- Closes the front of a hosed-down gear actuator, holds its shaft seal, and presses on a spacer that preloads the output bearings.
- Datum: the floor of the flange's recess. The recess is 44 mm across and 4.5 mm deep, and nothing may stand out of it.
- Below the datum the flange has a 30 mm bore. The spacer, 26.6 to 29.9 mm across, starts 2.7 mm down.
- An O-ring of 1.5 mm cord and 27 mm bore must seal against that bore.
- Shaft: 17 mm track through the middle. Lip seal: 17 × 23 × 3 mm.
- Four M3 socket screws on a 36 mm circle at 45°; heads 5.5 mm across and 3 mm high.
- 500 a year.

This is a round part with a seal seat and a spigot on one axis, so it is turned from 6061 bar, drilled, and anodised blue.

The seal goes in from the rear, into a 23 mm seat, and stops against a 0.5 mm lip round the 21.5 mm mouth. The spigot is 2.7 mm long and reaches the spacer. Its groove is 2 mm wide with a 27.7 mm root, which leaves 1.15 mm for the 1.5 mm cord, a squeeze of 23%. Behind the seal the bore opens to 25 mm, so 1.35 mm of wall remains under the groove.

Counterbores 3.1 mm deep put the screw heads 0.1 mm below the front and leave 1.4 mm of metal under them. The rim is 43.9 mm across, so the spigot centres the part, not the recess.

The model, in build123d:

```python
"""Retainer."""

import math
from build123d import *

RETAINER_D, RETAINER_T, RETAINER_SCREW_R, RETAINER_MOUTH_D = 44, 4.5, 18, 21.5
SLIP = 0.03
GROOVE_W = 2
GROOVE_DEPTH = 1.15
M3_FREE = 3.3
OUTPUT_BEARING = (17, 30, 7, 21.2)  # 6903: bore, outside, width, inner ring's outside
RETAINER_SPIGOT_L = 2.7
OUTPUT_SEAL = (17, 23, 3)


def contour(*corners):
    """A turned contour of (diameter, z) corners, as (radius, z) points. A third number chamfers that corner."""
    spots, points = [Vector(c[0] / 2, c[1]) for c in corners], []
    for k, corner in enumerate(corners):
        if len(corner) == 2:
            points.append(spots[k])
        else:
            points += [spots[k] + (spots[k + step] - spots[k]).normalized() * corner[2] for step in (-1, 1)]
    return [(round(p.X, 4), round(p.Y, 4)) for p in points]


def groove(d, z, play=SLIP):
    """Corners of an O-ring groove in the spigot for a bore d, from z down."""
    root = d - 2 * GROOVE_DEPTH
    return (d - play, z), (root, z), (root, z - GROOVE_W), (d - play, z - GROOVE_W)


def spin(points, mode=Mode.ADD):
    """Revolves all that lies between a contour and the axis."""
    ends = [(0, z) for r, z in (points[-1], points[0]) if r]
    with BuildSketch(Plane.XZ) as section:
        with BuildLine():
            Polyline(*points, *ends, close=True)
        make_face()
    revolve(section.sketch, Axis.Z, mode=mode)


def polar(r, angle):
    return r * math.cos(math.radians(angle)), r * math.sin(math.radians(angle))


def ring_of(r, count, start=0):
    return [polar(r, start + k * 360 / count) for k in range(count)]


def holes(spots, d, z, depth, up=1, sink=0):
    """Holes from the face at z, which looks along up; sink is the diameter of a countersink."""
    with Locations(*[Plane((x, y, z), z_dir=(0, 0, up)) for x, y in spots]):
        with Locations((0, 0, -depth / 2)):
            Cylinder(d / 2, depth, mode=Mode.SUBTRACT)
        if sink:
            Cone((d - 0.2) / 2, sink / 2, (sink - d + 0.2) / 2, align=(Align.CENTER, Align.CENTER, Align.MAX), mode=Mode.SUBTRACT)


RETAINER_HOLES = ring_of(RETAINER_SCREW_R, 4, 45)
RETAINER_SINK, SEAL_FRONT = 3.1, RETAINER_T - 0.5
RETAINER_RIM = contour(
    (0, RETAINER_T), (RETAINER_D - 0.1, RETAINER_T, 0.3), (RETAINER_D - 0.1, 0, 0.5), *groove(OUTPUT_BEARING[1], 0),
    (OUTPUT_BEARING[1] - SLIP, -RETAINER_SPIGOT_L, 0.3), (0, -RETAINER_SPIGOT_L))
RETAINER_BORE = contour(
    (RETAINER_MOUTH_D, RETAINER_T), (RETAINER_MOUTH_D, SEAL_FRONT), (OUTPUT_SEAL[1], SEAL_FRONT),
    (OUTPUT_SEAL[1], 0.5, 0.3), (25, 0.5), (25, -RETAINER_SPIGOT_L))

with BuildPart() as part:
    spin(RETAINER_RIM)
    spin(RETAINER_BORE, Mode.SUBTRACT)
    holes(RETAINER_HOLES, M3_FREE, RETAINER_T, RETAINER_T)
    holes(RETAINER_HOLES, 6, RETAINER_T, RETAINER_SINK, sink=6.5)

result = part.part
```
